Under the raised platform of a stage lift hangs a frame that carries a second, smaller lift, and this piece is one of the six uprights that hold it. Each joins the underside of a 60 mm wide steel chord to the top of a 60 mm wide steel member 380 mm below it; four of the six also take the end of a beam, 100 wide and 50 deep, on one side, with its top 20 mm below the chord and its middle 30 mm beside the upright's, so that half its width lies on the upright. The small lift pushes down with up to 7.5 kN, which one upright should be able to bear alone; six are needed a year, indoors.

The upright is in tension and has to join two members of 60 mm width. I take the same width, a 60 × 60 × 3 hollow section in S235, so that its sides lie flush with both neighbours and can be welded all round.

Strength doesn't decide the size. The section has about 670 mm², so the full 7.5 kN on one upright gives 11 MPa. If all of it comes in through the side beam, it acts at the upright's face, 30 mm from the axis, and 30 mm beside the middle, and bends the upright both ways with up to 225 N m. At a section modulus of about 12 cm³ that adds 19 MPa each way: 49 MPa in all, against a yield strength of 235 MPa. The wide, flat side is worth more: it gives the side beam a face to be welded to, and a square tube is equally stiff against both of these bendings.

The cut is square at both ends and 380 mm long, the clear height between the members. For six pieces, sawing from stock is all the work there is; its neighbours are all welded to it, so it needs no holes.

The model, in FreeCAD:

```python
"""Hanger. It lies along x here, about its middle; in its place x points up."""

import FreeCAD as App
import Part
from FreeCAD import Vector

CORNER = 1  # inside corner radius
SHS_60 = (60, 60, 3)  # w, h, wall
RIM_LOW = 2960
HANG_LOW = 2520

w, h, wall = SHS_60
length = RIM_LOW - HANG_LOW - h


def rounded_bar(w, h, radius):
    """A bar along x, about the origin, with its long edges rounded."""
    bar = Part.makeBox(length, w, h, Vector(-length / 2, -w / 2, -h / 2))
    long_edges = [e for e in bar.Edges if e.BoundBox.XLength > length / 2]
    return bar.makeFillet(radius, long_edges)


outside = rounded_bar(w, h, CORNER + wall)
inside = rounded_bar(w - 2 * wall, h - 2 * wall, CORNER)

result = outside.cut(inside)
Part.show(result)
```
